- Turning link of a floating cord swivel. It takes the cord's pull and bending, so that the slip ring beside it carries only current.
- Datum: the face of a plain bush's flange; z runs toward the cord socket.
- Bush: bore 10.00 mm once pressed in, 12 mm long, flange 18 mm across.
- A lip seal for a 10 mm shaft runs from z 14 to 19.
- The socket's face is at z 20.5. It has an M10 × 1 thread 8 mm deep, with an O-ring, 5.5 × 1.5 mm, in a recess 1.2 mm deep beyond it.
- Behind the flange is a round room, 22 mm across, but two ribs on its wall leave only 19.6 mm between them. The slip ring comes in there last, to z -3.5; its hollow 4.8 mm stub is glued 6 mm deep in the part, which turns it, and two 1.6 mm leads run through both.
- The part must be held from that side while the socket is tightened to 0.3 N m.
- Load: 50 N in line, or sideways 84 mm beyond the socket's face.
- Chlorinated or salt water. 20,000 a year.

Sideways pull decides the material: at the socket's face it makes 50 × 84 = 4,200 N mm. The thread's core is 8.8 mm with a 5 mm bore, so the stress is about 71 MPa. That is easy for 316 stainless, which also resists pool water and gives the seal a smooth metal track.

The shank is 9.93 mm, which leaves 0.07 mm in the bush. It runs straight on into the M10 × 1 thread and ends at z 28.5, where it squeezes the O-ring. The thread is as wide as the seal's track, and its crests can cut the lip as they pass. The bush and the socket leave no room for a smaller thread or a wider track, so a thin, smooth sleeve, 10.1 mm inside and 10.5 mm outside, is first put through the seal from the socket's side. The free lip is narrower than 10 mm, so a round-nosed plug in the sleeve and a bevel on its rim ease the lip open; the plug is then drawn out. The thread passes inside the sleeve. Once the head is home, the sleeve is drawn off over the thread, and the lip closes on the smooth shank. The 5 mm bore passes both leads, and leaves 0.1 mm round the slip ring's stub for glue. This must be an elastic polyurethane: a rigid glue would load the slip ring whenever the part tilts in its bush.

A hexagon head, 13 mm across flats and 2.5 mm thick, bears on the bush's flange. Its corners measure 15.0 mm, so a box spanner up to 19 mm outside fits round it and between the room's ribs. The bearing face is turned back to 12.8 mm, so the hexagon's corners cannot scrape the bush.

Hexagon bar gives the head without milling. The part is turned, drilled, threaded and parted off in one set-up, then passivated.

The model, in build123d:

```python
"""Swivel spindle. It takes the cord's pull and bending into its bush, past the slip ring; the leads run through it. A box spanner holds its head while the socket is tightened.
Here z = 0 lies 5 mm from the brief's datum, toward the socket: the face of the bush's flange is at z = -5."""

from build123d import *

SPINDLE_D = 10
SPINDLE_BORE = 5
SPINDLE_THREAD_L = 8  # an assembly sleeve keeps its crests off the seal's lip
SPINDLE_HEAD = (13, 2.5)
SPINDLE_PLAY = 0.07  # off its shank, since the pressed bush closes
BUSH_Z = -4
BUSH_FLANGE = (18, 1)
SOCKET_AT = 15.5


def outline(points, plane=Plane.XY, corner=0):
    """A polygon on a plane, with rounded corners if asked."""
    if sum(a[0] * b[1] - a[1] * b[0] for a, b in zip(points, points[1:] + points[:1])) < 0:
        points = points[::-1]
    face = Face(Wire.make_polygon([(u, v, 0) for u, v in points]))
    return plane * (face.fillet_2d(corner, face.vertices()) if corner else face)


def section(points):
    """Half a section (radius, height), to revolve about Z."""
    return outline(points, Plane.XZ)


def level(z):
    return Plane.XY.offset(z)


SPINDLE_SEAT, SPINDLE_END = BUSH_Z - BUSH_FLANGE[1], SOCKET_AT + SPINDLE_THREAD_L
SPINDLE_CHAMFER = (SPINDLE_HEAD[0] - 0.2, SPINDLE_HEAD[0] + 2.2, 0.4)  # two diameters and the drop: it keeps the head's corners off the bush

r, bore, foot = (SPINDLE_D - SPINDLE_PLAY) / 2, SPINDLE_BORE / 2, SPINDLE_SEAT - SPINDLE_HEAD[1]
face, rim, drop = SPINDLE_CHAMFER
with BuildPart() as spindle:
    with BuildSketch(level(foot)):
        RegularPolygon(SPINDLE_HEAD[0] / 2, 6, major_radius=False)
    extrude(amount=SPINDLE_END - foot)
    revolve(section([(bore, foot), (rim / 2, foot), (rim / 2, SPINDLE_SEAT - drop), (face / 2, SPINDLE_SEAT), (r, SPINDLE_SEAT), (r, SPINDLE_END - 0.5), (r - 0.5, SPINDLE_END), (bore, SPINDLE_END)]),
            Axis.Z, mode=Mode.INTERSECT)

result = spindle.part
```
